Our oil gauge has a foam float down in a tube and a clear cap on top. I need the piece that joins them: it rides on the float and shows its height in the cap. One a transformer, 1,200 a year.

Take the float's top face as the datum, with the float at its highest. It has a hole 4.1 wide and 8 deep. The float is 45 long and 20 across at its middle, tapering to 19.2 at both ends, and its tube is 22 inside. The inside of the cap's roof is 82.1 up, and your piece touching it is the float's upper stop. The cap is 24 wide inside at its foot and 21 at the roof, with a 2 mm corner radius. If oil is lost, everything sinks by 60, and an opaque nut then hides whatever is more than 60 below the roof.

The float can spare about 7 g of lift. The oil reaches 100 °C.

Weight comes first, since the float has only 7 g to spare. A 4 mm stem with a thin disc as its head takes 1.6 cm³ of PA6, or about 1.8 g. PA6 stands hot oil, and in white it shows up well.

The length is 90.1: 8 in the float's hole, where it is glued, and 82.1 up to the roof. The disc's top is the stop. After a drop of 60 it is level with the nut's top edge, so from the side an empty gauge shows no marker.

The disc is 16 across. That leaves 2.5 mm all round under the roof, so it stays clear of the corner radius while the float is upright. If the float leans, the disc does rub: 1.4 mm of play at each end of the float would swing the disc, 105 mm above the float's middle, by 6.5 mm, so the cap's wall stops it first. With about 5 g of lift left, it leans there with less than 0.2 g, and still slides up and down.

It is moulded lying down, with the parting along the stem, and gated at the foot. The disc is 3 thick in the middle and 2 at its rim; those sloping faces let it leave both halves of the mould.

CAD program (OpenSCAD, mm):

```openscad
// Float stem. Its head is the marker behind the sight cap.
// Origin at the stem's foot, 8 below the float's top face; +z is up.

$fn = 96;

THIN_SEAL_GAP = 1.6;
COVER_Z = 1068;
LEVEL_UP = 16;
LEVEL_DOWN = 110;
SIGHT_H = 68;
SIGHT_WALL = 2;
FLOAT_H = 45;
FLOAT_STEM_D = 4;
FLOAT_TRAVEL = 60;
FLOAT_STOP_D = 3;
FLOAT_SEAT = 8;
MARKER_D = 16;
MARKER_T = 3;
SIGHT_Z = COVER_Z + LEVEL_UP + THIN_SEAL_GAP;
FLOAT_STOP_Z = COVER_Z - LEVEL_DOWN + 5;
FLOAT_Z = FLOAT_STOP_Z + FLOAT_STOP_D / 2 + FLOAT_TRAVEL;
FLOAT_STEM_Z = FLOAT_Z + FLOAT_H - FLOAT_SEAT;
FLOAT_STEM_L = SIGHT_Z + SIGHT_H - SIGHT_WALL - FLOAT_STEM_Z;

r = FLOAT_STEM_D / 2;
rim = MARKER_D / 2;
top = FLOAT_STEM_L;

// Fillet between the stem and the sloped underside of the marker
fillet_r = 1;
slope = atan(0.5 / (rim - r));
fillet_x = r + fillet_r;
fillet_z = top - MARKER_T + fillet_r * tan(slope) - fillet_r / cos(slope);
steps = 24;

rotate_extrude()
    polygon(concat(
        [[0, 0], [r, 0]],
        [for (i = [0 : steps])
            let (a = 180 - i * (90 - slope) / steps)
            [fillet_x + fillet_r * cos(a), fillet_z + fillet_r * sin(a)]],
        [[rim, top - MARKER_T + 0.5], [rim, top - 0.5], [r, top], [0, top]]
    ));
```
